- Keeps spilled sample and ethanol out of an instrument, where a metal fixture comes up through a window in the plastic housing.
- Datum: x forward and z up from a point on the fixture's mid-plane; y across.
- Fixture: y ±11, front face x 58. Its deck is at z 19 at x 0 and falls 9° forward; behind x −16 it rises as a block to z 33.
- Housing: 3 mm wall, its wet face flush with the deck. At x −17 it turns up, leaning back 6°, with a 5 mm blend.
- The window leaves a 2 mm gap in front, at both sides and over the block.
- The housing is lowered along z after the seal is on the fixture, and must not drag it off.
- At most 1 mm proud of the wet face.
- 800 a year.

EPDM stands water and ethanol, and a moulded ring can follow the floor, the bend and the rising back in one piece, where a cut strip would need joints in the corners.

The ring is 2.5 mm thick round the fixture. In the 2 mm gap it is squeezed by 0.5 mm, a fifth, which takes up moulding scatter without pushing the housing out of place. It reaches 3.3 mm below the wet face, so it bears on nearly the whole 3 mm wall, and stands 0.5 mm proud.

Assembly is the risk, since the housing slides down over rubber. Along the floor the upper outside edge therefore has a 1.2 mm chamfer, more than twice the squeeze, so the window's edge meets a slope first. On the rising back this chamfer faces forward and leads nothing in: left square, the ring's two top corners, at y ±13.5 and z 35.5, would stand 0.5 mm outside the window's sides, which would catch them about 14 mm before the housing is down and could drag the ring off. Both corners therefore have a 0.8 mm chamfer along x, which starts 0.3 mm inside the window's sides. It leaves 0.14 mm of squeeze in the window's upper corners, 13 mm above the floor; at more than 1 mm the seal would open there. The inside is a plain fit to the fixture, where the ring is bonded. It is pressed in a two-plate mould that parts along the underside.

The part in build123d (millimetres):

```python
"""Well gasket. Bonded round the fixture, along the floor of the well and up its back; the housing's window slides over its chamfers.
z counts from 57 below the brief's datum; x and y are the same"""

from math import radians, tan
from build123d import *

DRUM_R = 95
LEDGE_Z = 94.7
WELL_HALF, WELL_BACK, WELL_Z, WELL_SLOPE, WELL_DRAFT, WELL_R = 23, -17, 76, 9, 6, 5
GASKET_T = 2.5
GASKET_PROUD = 0.5
GASKET_DEPTH = 3.3
GASKET_LEAD_IN = 1.2
GASKET_CORNER = 0.8  # over the squeeze of 0.5, to lead the window in; over 1 would open its upper corners
AXIS_Z = 57
FIXTURE_FRONT = 58
FIXTURE_HALF = 11
NOSE_TOP = 33


def slope(degrees):
    return tan(radians(degrees))


def well(inset):
    """The loading well under the lid, whose floor slopes to the front"""
    floor = Plane(Pos(0, 0, WELL_Z - inset) * Rot(0, WELL_SLOPE, 0))
    with BuildPart() as body:
        with BuildSketch(Plane.XY.offset(WELL_Z - 25)):
            grow = inset - 25 * slope(WELL_DRAFT)
            with Locations((WELL_BACK - grow, 0)):
                Rectangle(DRUM_R + 30, 2 * (WELL_HALF + grow), align=(Align.MIN, Align.CENTER))
        extrude(amount=50, taper=-WELL_DRAFT)
        split(bisect_by=floor)
        fillet([e for e in body.edges() if e.center().X < DRUM_R and e.center().Z < LEDGE_Z], WELL_R + inset)
    return body.part


room = well(-GASKET_PROUD)
with BuildPart() as gasket:
    add(well(GASKET_DEPTH) - room)
    with Locations((FIXTURE_FRONT + GASKET_T, 0, AXIS_Z + NOSE_TOP + GASKET_T)):
        Box(100, 2 * (FIXTURE_HALF + GASKET_T), 40, align=(Align.MAX, Align.CENTER, Align.MAX), mode=Mode.INTERSECT)
    chamfer([e for e in gasket.edges() if room.distance_to(e @ 0.5) < 0.01 and (abs((e @ 0.5).Y) > FIXTURE_HALF or (e @ 0.5).X > FIXTURE_FRONT)], GASKET_LEAD_IN)
    for s in (-1, 1):  # chamfers the two top corners
        split(bisect_by=Plane((0, s * (FIXTURE_HALF + GASKET_T - GASKET_CORNER), AXIS_Z + NOSE_TOP + GASKET_T), z_dir=(0, -s, -1)))
    with Locations((FIXTURE_FRONT, 0, AXIS_Z + NOSE_TOP)):
        Box(100, 2 * FIXTURE_HALF, 40, align=(Align.MAX, Align.CENTER, Align.MAX), mode=Mode.SUBTRACT)

result = gasket.part
```
